Middle layer of an RC servo's case, between two covers; 1,500 a year. It carries the motor below and the gears above. Millimetres; z from its lower joint face, x from the middle.

- Covers: 40.8 × 21, ends bowed to radius 50, corners 0.8, joints at z 0 and 10; round-ended rooms 38.7 × 18.6, the upper at x 0.25; M1.6 screws on 35 × 16.6.
- Motor, x −6.9: can 17, face z 5.5, nose 8 × 1, screws y ±6.3; pinion 3.12, z 6.8–8.3; 3 W of heat.
- Output, x 11.1: bearing 10 × 2.5 from z 4.5; wheel 16.04 from z 9.5; lug 3 wide, radius 6.9, z 7.3–9.5, stopped at ±95° under 2.94 N m; side load on the shaft 147 N at z 21.5.
- Sensor below it: face z 3, pilot 8.35, screws y ±6.6.
- Control board, under motor and sensor: top z −3.3, with tall parts beside the motor.
- Centre pin, x 0.9: 1.99, from z 5.5; bush 3.62, z 5.8–7.2; wheel 13.56 above.
- Second pin, x −7.8: 1.99, z 9.5–17.3; gear rests at z 11.7, hollow 5.8 below, rim 14.4 from z 8.3.

Every gear centre depends on this piece, and it must also cool the motor, so it is milled from 6061-T6 bar. The pin and bearing seats are cut in one set-up from above; the motor's pilot follows from below.

The second pin stands almost over the motor's pinion. A 5.2 mm tower inside the gear's 5.8 mm hollow carries it: the pin's seat is 2.2 mm deep, with 1.0 mm of metal between it and the pinion's room. A raised 3.2 mm face takes the gear's thrust.

The motor sits 5.5 mm deep in a 17.1 mm pocket, which takes its heat.

The stop faces are flat and meet the lug over 1.66 × 2.0 mm. At a mean radius of 5.9 mm, 2.94 N m is 498 N, or 150 MPa, below the alloy's yield.

Lips enter both covers. The upper one is 1.4 mm high, since it also locates the top cover against the output shaft's side load.

The part in CadQuery (millimetres):

```python
"""Middle case. Here z = 0 is the underside of the lower cover, 6 mm below the lower joint face from which the brief counts."""

import math
import cadquery as cq

LENGTH = 40.8
WIDTH = 21
BOW_R, CORNER_R = 50, 0.8
LOW_SEAM, HIGH_SEAM = 6, 16
SEAM_BREAK = 0.15
LEAD_IN = 0.3
SCREW_PITCH = (35, 16.6)
SCREW_D = 1.6
SCREW_CLEAR = 1.8
ROOM_L, ROOM_W, LIP_PLAY, LIP_WALL, LIP_H = 38.7, 18.6, 0.02, 0.7, 0.9
TOP_LIP_H, TOP_ROOM_X = 1.4, 0.25  # the upper lip pilots the top case all round; it is set toward the output to pass its wheel


class Gear:
    def __init__(self, module, teeth, shift, addendum):
        self.module, self.teeth, self.shift, self.addendum = module, teeth, shift, addendum


MOTOR_PINION, FIRST_WHEEL = Gear(0.3, 8, 0.4, 0.8), Gear(0.3, 44, -0.4, 1)
FIRST_PINION, SECOND_WHEEL = Gear(0.3, 11, 0.5, 0.8), Gear(0.3, 47, -0.5, 1)
THIRD_PINION, OUTPUT_WHEEL = Gear(0.4, 12, 0.4, 0.85), Gear(0.4, 39, -0.4, 0.95)
GEAR_ROOM = 0.2


def tip_d(gear):
    return gear.module * (gear.teeth + 2 * gear.addendum + 2 * gear.shift)


def centres(pinion, wheel):
    return pinion.module * (pinion.teeth + wheel.teeth) / 2


OUTPUT_X = 11.1
CENTRE_X = OUTPUT_X - centres(THIRD_PINION, OUTPUT_WHEEL)
SECOND_X = CENTRE_X - centres(FIRST_PINION, SECOND_WHEEL)
MOTOR_X = CENTRE_X - centres(MOTOR_PINION, FIRST_WHEEL)
FIRST_STUB_L = 0.9
SECOND_STUB_L = 1.8
FIRST_Z = 13.2
SECOND_FACE = 1
WHEEL_FACE = 4
SECOND_Z = FIRST_Z + FIRST_STUB_L + GEAR_ROOM
WHEEL_Z = SECOND_Z + SECOND_FACE + GEAR_ROOM
THIRD_WHEEL_Z = WHEEL_Z + WHEEL_FACE + GEAR_ROOM
SECOND_PINION_Z = THIRD_WHEEL_Z - GEAR_ROOM - SECOND_STUB_L
CENTRE_PIN_L = 11.8
SECOND_PIN_L = 7.8
PIN_TIGHT_D = 1.98
PIN_CLEAR_D = 2.2
BUSH_SEAT_D, DECK_BUSH_L = 3.6, 1.4
BEARING_D = 10
BEARING_W = 2.5
LOW_BEARING_Z = FIRST_Z - GEAR_ROOM - BEARING_W
RELIEF_D = 8.4
TRAVEL, OVERRUN = 90, 5
LUG_W = 3
STOP_CORNER_R = 1.3
POCKET_R = 1.6
GEAR_FLOOR, DECK_TOP, WELL_Z = (z - GEAR_ROOM for z in (WHEEL_Z, SECOND_Z, FIRST_Z))
DECK_END, DECK_R, MOTOR_FACE_Z, SENSOR_FACE_Z, DECK_LEAD_IN = 2, 3, 11.5, 9, 0.15
TOWER_D, THRUST_D, THRUST_H, PINION_ROOM_D, PINION_ROOM_Z = 5.2, 3.2, 0.15, 3.6, 14.5
WELL_D, WHEEL_ROOM_D = tip_d(FIRST_WHEEL) + 2 * GEAR_ROOM, tip_d(OUTPUT_WHEEL) + GEAR_ROOM
BAY_START, BEARING_SEAT_D, PILOT_PLAY = -1, BEARING_D - 0.01, 0.03
PIN_TOP = MOTOR_FACE_Z + CENTRE_PIN_L
MOTOR_D = 17
MOTOR_PLAY = 0.1
MOTOR_NOSE_D = 8
MOTOR_NOSE_L = 1
MOTOR_SCREW_Y = 6.3
MOTOR_SCREW_Z = 12.8
PAN_SEAT_D = 3.4
POT_SCREW_Y = 6.6
POT_TAP_DEPTH = 2.75
POT_DRILL_DEPTH = 3.3
PITCH = {1.6: 0.35, 3: 0.5}  # metric coarse threads
SCREWS = [(sx * SCREW_PITCH[0] / 2, sy * SCREW_PITCH[1] / 2) for sx in (-1, 1) for sy in (-1, 1)]
MOTOR_SCREWS = [(MOTOR_X, side * MOTOR_SCREW_Y) for side in (-1, 1)]
POT_SCREWS = [(OUTPUT_X, side * POT_SCREW_Y) for side in (-1, 1)]


def level(z):
    return cq.Workplane("XY", origin=(0, 0, z))


def bowed(length, bow_r, corner_r, z0, z1):
    """Straight sides and bowed ends."""
    x, y = length / 2 - bow_r + math.sqrt(bow_r**2 - (WIDTH / 2) ** 2), WIDTH / 2
    return (
        level(z0)
        .moveTo(-x, -y)
        .lineTo(x, -y)
        .threePointArc((length / 2, 0), (x, y))
        .lineTo(-x, y)
        .threePointArc((-length / 2, 0), (-x, -y))
        .close()
        .extrude(z1 - z0)
        .edges("|Z")
        .fillet(corner_r)
    )


def room(z0, z1, inset=0, x=0):
    return level(z0).center(x, 0).slot2D(ROOM_L - 2 * inset, ROOM_W - 2 * inset).extrude(z1 - z0)


def band(x0, x1, z0, z1):
    return level(z0).center((x0 + x1) / 2, 0).rect(x1 - x0, WIDTH).extrude(z1 - z0)


def deck_room(z0, z1):
    """The low part of the deck, under the second wheel."""
    return (
        room(z0, z1, LIP_WALL, TOP_ROOM_X)
        .intersect(band(-LENGTH, DECK_END, z0, z1))
        .edges("|Z")
        .edges(">X")
        .fillet(DECK_R)
    )


def stop_room(z0, z1):
    """What the lug sweeps; its flanks meet the two straight sides."""
    angle = math.radians(TRAVEL + OVERRUN - 90)
    r, half_lug = WHEEL_ROOM_D / 2, LUG_W / 2
    flank = math.sqrt(r**2 - half_lug**2)
    x = -half_lug * math.cos(angle) - flank * math.sin(angle)
    y = -half_lug * math.sin(angle) + flank * math.cos(angle)
    return (
        cq.Workplane("XY", origin=(OUTPUT_X, 0, z0))
        .moveTo(x, -y)
        .lineTo(-half_lug / math.cos(angle), 0)
        .lineTo(x, y)
        .threePointArc((r, 0), (x, -y))
        .close()
        .extrude(z1 - z0)
        .edges("|Z")
        .edges("<X")
        .fillet(STOP_CORNER_R)
    )


def bay(z0, z1):
    """Room for the sensor and the board's tall parts, beside the motor."""
    return (
        room(z0, z1, LIP_WALL)
        .intersect(band(BAY_START, LENGTH, z0, z1))
        .edges("|Z")
        .edges("<X")
        .fillet(POCKET_R)
    )


def bore(points, d, z0, z1):
    return level(z0).pushPoints(points).circle(d / 2).extrude(z1 - z0)


def lead_in(x, y, d, z, way, size=LEAD_IN):
    """Chamfers the mouth of a hole that opens at z, upward (1) or downward (-1)."""
    return cq.Workplane(
        obj=cq.Solid.makeCone(d / 2 + size, d / 2, size, pnt=cq.Vector(x, y, z), dir=cq.Vector(0, 0, -way))
    )


def tapped(x, y, d, z, way, thread_depth, drill_depth):
    """A blind tapped hole that opens at z, upward (1) or downward (-1)."""
    core = d - PITCH[d]
    profile = [
        (0, 0),
        (d / 2, 0),
        (d / 2, thread_depth),
        (core / 2, thread_depth),
        (core / 2, drill_depth),
        (0, drill_depth + 0.3 * core),
    ]
    return (
        cq.Workplane("XZ", origin=(x, y, z))
        .polyline([(r, -way * depth) for r, depth in profile])
        .close()
        .revolve(360, (0, 0, 0), (0, 1, 0))
    )


foot, lip_top, tower_top = LOW_SEAM - LIP_H, HIGH_SEAM + TOP_LIP_H, SECOND_PINION_Z
centre, second, motor, output = ([(x, 0)] for x in (CENTRE_X, SECOND_X, MOTOR_X, OUTPUT_X))

case = (
    bowed(LENGTH, BOW_R, CORNER_R, LOW_SEAM, HIGH_SEAM)
    .faces(">Z")
    .edges()
    .chamfer(SEAM_BREAK)
    .union(room(foot, LOW_SEAM, LIP_PLAY))
    .union(room(HIGH_SEAM, lip_top, LIP_PLAY, TOP_ROOM_X))
)

# Gear side: deck, tower for the second pin with its thrust face, well for the first wheel
case = (
    case.cut(room(GEAR_FLOOR, lip_top, LIP_WALL, TOP_ROOM_X))
    .cut(bore(output, WHEEL_ROOM_D, GEAR_FLOOR, lip_top))
    .cut(deck_room(DECK_TOP, GEAR_FLOOR))
    .union(bore(second, TOWER_D, DECK_TOP, tower_top - THRUST_H))
    .union(bore(second, THRUST_D, DECK_TOP, tower_top))
    .cut(bore(centre, WELL_D, WELL_Z, tower_top))
    .cut(bore(second, PIN_TIGHT_D, PIN_TOP - SECOND_PIN_L, tower_top))
    .cut(lead_in(SECOND_X, 0, PIN_TIGHT_D, tower_top, 1, DECK_LEAD_IN))
    .cut(bore(centre, BUSH_SEAT_D, FIRST_Z - DECK_BUSH_L, WELL_Z))
    .cut(bore(centre, PIN_CLEAR_D, MOTOR_FACE_Z, WELL_Z))
    .cut(lead_in(CENTRE_X, 0, BUSH_SEAT_D, WELL_Z, 1, DECK_LEAD_IN))
)

# Bearing seat and room for the stop lug
case = (
    case.cut(stop_room(WELL_Z, GEAR_FLOOR))
    .cut(bore(output, BEARING_SEAT_D, LOW_BEARING_Z, WELL_Z))
    .cut(bore(output, BEARING_SEAT_D + 2 * LEAD_IN, WELL_Z, GEAR_FLOOR))
    .cut(lead_in(OUTPUT_X, 0, BEARING_SEAT_D, WELL_Z, 1))
    .cut(bore(output, RELIEF_D, SENSOR_FACE_Z, LOW_BEARING_Z))
)

# Motor side: motor pocket, pilot, pinion room, sensor bay
case = (
    case.cut(room(foot, LOW_SEAM, LIP_WALL))
    .cut(bore(motor, MOTOR_D + MOTOR_PLAY, LOW_SEAM, MOTOR_FACE_Z))
    .cut(bore(motor, MOTOR_NOSE_D + PILOT_PLAY, MOTOR_FACE_Z, MOTOR_FACE_Z + MOTOR_NOSE_L + MOTOR_PLAY))
    .cut(lead_in(MOTOR_X, 0, MOTOR_NOSE_D + PILOT_PLAY, MOTOR_FACE_Z, -1))
    .cut(bore(motor, PINION_ROOM_D, MOTOR_FACE_Z, PINION_ROOM_Z))
    .cut(bay(LOW_SEAM, SENSOR_FACE_Z))
)

case = case.cut(bore(MOTOR_SCREWS, PAN_SEAT_D, MOTOR_SCREW_Z, DECK_TOP))
case = case.cut(bore(MOTOR_SCREWS, SCREW_CLEAR, MOTOR_FACE_Z, MOTOR_SCREW_Z))
for x, y in POT_SCREWS:
    case = case.cut(tapped(x, y, SCREW_D, SENSOR_FACE_Z, -1, POT_TAP_DEPTH, POT_DRILL_DEPTH))
case = case.cut(bore(SCREWS, SCREW_CLEAR, LOW_SEAM, HIGH_SEAM))

result = case
```
